- This shaft joins the parts of a robot's elbow motor and drives its reduction gear.
- Datum: the face that meets the gear's input. Distances run away from the gear.
- Gear input: 42 mm face, 24 mm centring bore, six M3 threads on a 33 mm circle.
- Magnet rotor: 40 mm bore, from 4 to 22 mm.
- Ball bearing 25 × 37 × 7, from 29 to 36 mm.
- Brake disc: from 40 to 44 mm, free to slide, bore 24 mm with two flats 22.2 mm apart.
- Encoder ring: 22 mm bore, from 54 to 61 mm.
- Torque up to 2.2 N m, speed up to 5,000 rpm, both ways.
- Closed, dry housing. One per robot, 3,000 a year.

Five parts must run true on one axis, so this is a lathe job in C45 bar, with only the holes and flats milled afterwards.

The diameters fall from the gear end: 44, 40, 27, 25, 24 and 22 mm. Rotor, bearing, brake disc and encoder ring therefore slide on from the far end, past everything smaller. The 44 mm collar, 4 mm thick, is the stop for the rotor, which is bonded with a 0.05 mm gap on the diameter. A 3 mm spigot centres the shaft in the gear.

Six 3.4 mm holes run 23 mm through collar and rotor seat. The screw heads bear on the step behind the seat. That fixes the next diameter: heads of 5.5 mm on a 33 mm circle reach in to 27.5 mm, so the shaft is 27 mm there.

The journal is 25.01 mm for a light press. The brake's flats are cut on the 24 mm length, where the disc can slide. A 16 mm bore takes out about 0.1 kg.

CAD program (FreeCAD, mm):

```python
"""Small rotor shaft. z = 0 is the seat of the gear's flange, and z points toward the gear.
The brief's datum face lies at z = -33.5, and its distances run from there toward -z."""

import math
import FreeCAD as App
import Part
from FreeCAD import Vector

GEAR_DEPTH, GEAR_BORE = 27.5, 24
IN_D, IN_PCD, IN_COUNT = 42, 33, 6
INPUT_END = 6
STACK, WINDING, ROTOR_BORE = 18, 5, 40
JOURNAL, BEARING_WIDTH = 25, 7
BORE = 16
ROTOR_COLLAR = 4
END_WALL = 9
BRAKE_L = 15
ENCODER_L = 9
RUNNING_GAP = 1


def polar(r, angle):
    return r * math.cos(math.radians(angle)), r * math.sin(math.radians(angle))


def ring(d, count, start=0):
    return [polar(d / 2, start + 360 * k / count) for k in range(count)]


def block(x, y, z):
    """A box between two values on each axis."""
    return Part.makeBox(abs(x[1] - x[0]), abs(y[1] - y[0]), abs(z[1] - z[0]), Vector(min(x), min(y), min(z)))


CLEAR = {3: 3.4}
LEAD_IN, FIT, GLUE = 0.5, 0.03, 0.05  # chamfer; play of a pilot; bond line


def turned(outside, inside):
    """A turned piece about z from its two contours (r, z), both from the bottom up."""
    points = [Vector(r, 0, z) for r, z in outside + inside[::-1]]
    face = Part.Face(Part.makePolygon(points + points[:1]))
    return face.revolve(Vector(0, 0, 0), Vector(0, 0, 1), 360)


def step_up(d, z, lead=LEAD_IN):
    """The chamfered lower end of a diameter."""
    return [(d / 2 - lead, z), (d / 2, z + lead)]


def step_down(d, z, lead=LEAD_IN):
    """The chamfered upper end of a diameter."""
    return [(d / 2, z - lead), (d / 2 - lead, z)]


def mouth(d, z, way):
    """The chamfered end of a bore: way is -1 at its lower end, 1 at its upper one."""
    return [(d / 2 + LEAD_IN, z), (d / 2, z - way * LEAD_IN)][::-way]


# heights of its faces, from the gear down
start = -GEAR_DEPTH - INPUT_END
rotor = start - ROTOR_COLLAR
seat = rotor - STACK - 1
wall = seat - WINDING - 1
rear = wall - END_WALL
brake = rear - BRAKE_L
end = brake - ENCODER_L + RUNNING_GAP
shoulder = brake - RUNNING_GAP

journal_d = JOURNAL + 0.01
outside = [
    *step_up(JOURNAL - 3 - FIT, end, 0.3),
    ((JOURNAL - 3 - FIT) / 2, shoulder),
    *step_up(JOURNAL - 1, shoulder, 0.3),
    ((JOURNAL - 1) / 2, wall - BEARING_WIDTH),
    (journal_d / 2, wall - BEARING_WIDTH + LEAD_IN),  # the bearing's lead-in takes the whole step
    (journal_d / 2, wall),
    *step_up(JOURNAL + 2, wall, 0.3),
    ((JOURNAL + 2) / 2, seat),
    *step_up(ROTOR_BORE - GLUE, seat, 0.3),
    ((ROTOR_BORE - GLUE) / 2, rotor),
    (IN_D / 2 + 1, rotor),
    (IN_D / 2 + 1, start),
    ((GEAR_BORE - FIT) / 2, start),
    *step_down(GEAR_BORE - FIT, start + 3),
]
inside = [*mouth(BORE, end, -1), *mouth(BORE, start + 3, 1)]
shaft = turned(outside, inside)

# Half the size across the flats that drive the brake's disc
half = JOURNAL / 2 - 1.4
flats = [block((side * half, side * 30), (-20, 20), (end - 1, rear)) for side in (1, -1)]

holes = [
    Part.makeCylinder(CLEAR[3] / 2, start - seat + 1, Vector(u, v, seat - 0.5))
    for u, v in ring(IN_PCD, IN_COUNT)
]

for tool in flats + holes:
    shaft = shaft.cut(tool)

result = shaft
Part.show(result)
```
